A slider moves up and down beside a turntable. An arm under it must carry the mould that presses rice, and come off with that mould for washing. Datum: the slider's thumb screw, x forward, y towards the machine's middle; all level with the slider's flat underside.

- The M5 thumb screw comes down through the slider at (0, 0) and reaches 9 mm below it.
- Two 4 mm dowels stand out 6 mm below the slider at (0, 14) and (0, −14).
- The slider's underside ends at y 20.
- The mould's two M4 inserts are at (9.5, 37.0) and (−0.2, 30.0), with their tops 7.9 mm below the slider. Their screws go in from above.
- The press force, up to 52 N upwards, acts at (15.5, 41.5).
- Wet, salty, vinegared rice is close by.
- It must go back by hand in exactly the same place. Quantity: 1,000 a year.

Returning to the same place is the dowels' task, so the arm has two 4.1 mm holes for them, and the thumb screw only pulls it up. That screw needs a thread in the arm, which decides the thickness: 7.9 mm gives M5 about one and a half diameters, and fills the height between slider and mould.

Strength follows by itself. At the slider's edge the moment is 52 × 21.5 = 1,120 N mm. On a section 14 × 7.9 mm that is about 8 MPa. The force also presses the arm against the slider; levering over the arm's own side edge, 7 mm from the screw, it pulls on the screw with only 52 × 8.5 / 7 = 63 N.

I cut it from 304 plate by laser, for the vinegar and salt, and drill and tap the holes in a jig so that they agree with the slider. The arm runs straight under the slider and then turns along the line of the two 4.2 mm mould holes. Its corners are rounded and its edges tumbled, since it is handled at every wash.

The part in build123d (millimetres):

```python
"""Press arm. It hangs under the slider on two dowels and a thumb screw, and comes off with the upper mould for washing.

It is drawn at its place in the machine: the brief's datum, the thumb screw at the slider's underside, lies at (26, -97, 169). The axes point the same way.
"""

import math
from build123d import *

TABLE_X = 118
STATIONS, MOULD_R = 10, 94.5
STEP = 360 / STATIONS
CRANK_Z = 153
THROW = 13
DOWEL_D = 4
CRANK_ROLLER, ROLLER_TRACK = (13, 5), (-1.5, 3.5)  # ball bearing 686 on the press crank's pin; front and depth of its track under the slider
ROLLER_PLATE = 7.94
PRESS_ANGLE = 180 + STEP
PRESS_PINS = (7.5, 19.5)
SLIDER_Z = (CRANK_Z + THROW + CRANK_ROLLER[0] / 2 - ROLLER_TRACK[1], 185)
ARM_SCREW, ARM_DOWELS, ARM_Z = (26, -97), [(26, -83), (26, -111)], SLIDER_Z[0] - ROLLER_PLATE


def polar(origin, radius, angle):
    return origin[0] + radius * math.cos(math.radians(angle)), origin[1] + radius * math.sin(math.radians(angle))


TABLE = (TABLE_X, 0)
PRESS_AT = polar(TABLE, MOULD_R, PRESS_ANGLE)
PRESS_PIN_AT = [polar(PRESS_AT, r, PRESS_ANGLE) for r in PRESS_PINS]


def level(z):
    return Plane.XY.offset(z)


def outline(*points):
    """A polygon; a third number rounds that corner."""
    with BuildSketch() as sketch:
        with BuildLine():
            Polyline([p[:2] for p in points], close=True)
        make_face()
        for p in points:
            if len(p) > 2:
                fillet(sketch.vertices().sort_by_distance((p[0], p[1], 0))[0], p[2])
    return sketch.sketch


def prism(plane, sketch, length, mode=Mode.ADD):
    extrude(plane * sketch, length, dir=plane.z_dir, mode=mode)


def holes(plane, points, d, depth=None):
    with Locations(plane):
        with Locations(*points):
            Hole(d / 2, depth)


x, slope = ARM_SCREW[0], math.tan(math.radians(STEP))
inner, outer = (polar(polar(PRESS_PIN_AT[0], -5.5, PRESS_ANGLE), s * 5.5, PRESS_ANGLE + 90) for s in (1, -1))
foot = ARM_DOWELS[1][1] - 7
with BuildPart() as arm:
    prism(level(ARM_Z), outline((x - 7, foot, 5), (x + 7, foot, 5), (x + 7, inner[1] - (inner[0] - x - 7) * slope, 4), (*inner, 5), (*outer, 5), (x - 7, outer[1] - (outer[0] - x + 7) * slope, 6)), ROLLER_PLATE)
    holes(level(ARM_Z), ARM_DOWELS, DOWEL_D + 0.1)
    holes(level(ARM_Z), PRESS_PIN_AT, 4.2)
    holes(level(ARM_Z), [ARM_SCREW], 5)

result = arm.part
```
